Nine screws hold a robot's aluminium lower arm to the steel output of its elbow gear. Their heads must not sink into the aluminium.

- Screws: M8 × 40, class 10.9, heads 13 mm across, evenly spaced on a 66 mm circle, each tightened to about 27 kN.
- They pass a 20 mm web of cast aluminium A356 and enter threads 16 mm deep.
- The heads' side of the web has a flat milled recess, 86 mm across, concentric with the screws.
- The joint carries up to 612 N m, and reverses all day.
- Dry, indoors. 400 a year.

Bare heads would press on π/4 × (13² − 9²) = 69 mm² each. That is 27,000 / 69 = 390 MPa, far beyond what cast A356 bears. Loose washers would help, but nine of them are easily forgotten; one ring serves all the screws.

It fills the recess, 85 mm outside and 47 mm inside, a band 19 mm wide with the screws in its middle. Each screw then has about 370 mm² under it, or some 73 MPa on average.

The screws fix the thickness. They need more than 4 mm under the head, or they would bottom in the threads. At 5 mm, 15 mm of thread is engaged, nearly two diameters.

S355 plate, laser cut with nine 9 mm holes, is strong enough under the heads. The ring is flat and alike on both faces, so it cannot go in wrongly.

The model, in build123d:

```python
"""J3 clamp ring."""

from collections import namedtuple
from build123d import *

CUT = Mode.SUBTRACT
CLEARANCE = {3: 3.4, 4: 4.5, 5: 5.5, 6: 6.6, 8: 9, 10: 11, 16: 18}
Bolts = namedtuple("Bolts", "pcd count size")
Reducer = namedtuple("Reducer", "od flange case_bolts spigot depth nose height output output_bolts output_bore shaft bore hub hub_end hub_bolts")
J3_GEAR = Reducer(133, 17, Bolts(120, 12, 6), 106, 20, 106, 38, 90, Bolts(66, 9, 8), 31, 30, 16, 0, 0, None)
CLAMP_RING = (9.5, 5)  # half width, thickness; it spreads the carrier screws' load on the aluminium
bolts = J3_GEAR.output_bolts

with BuildPart() as clamp:
    with BuildSketch():
        Circle(bolts.pcd / 2 + CLAMP_RING[0])
        Circle(bolts.pcd / 2 - CLAMP_RING[0], mode=CUT)
        with PolarLocations(bolts.pcd / 2, bolts.count):
            Circle(CLEARANCE[bolts.size] / 2, mode=CUT)
    extrude(amount=CLAMP_RING[1])

result = clamp.part
```
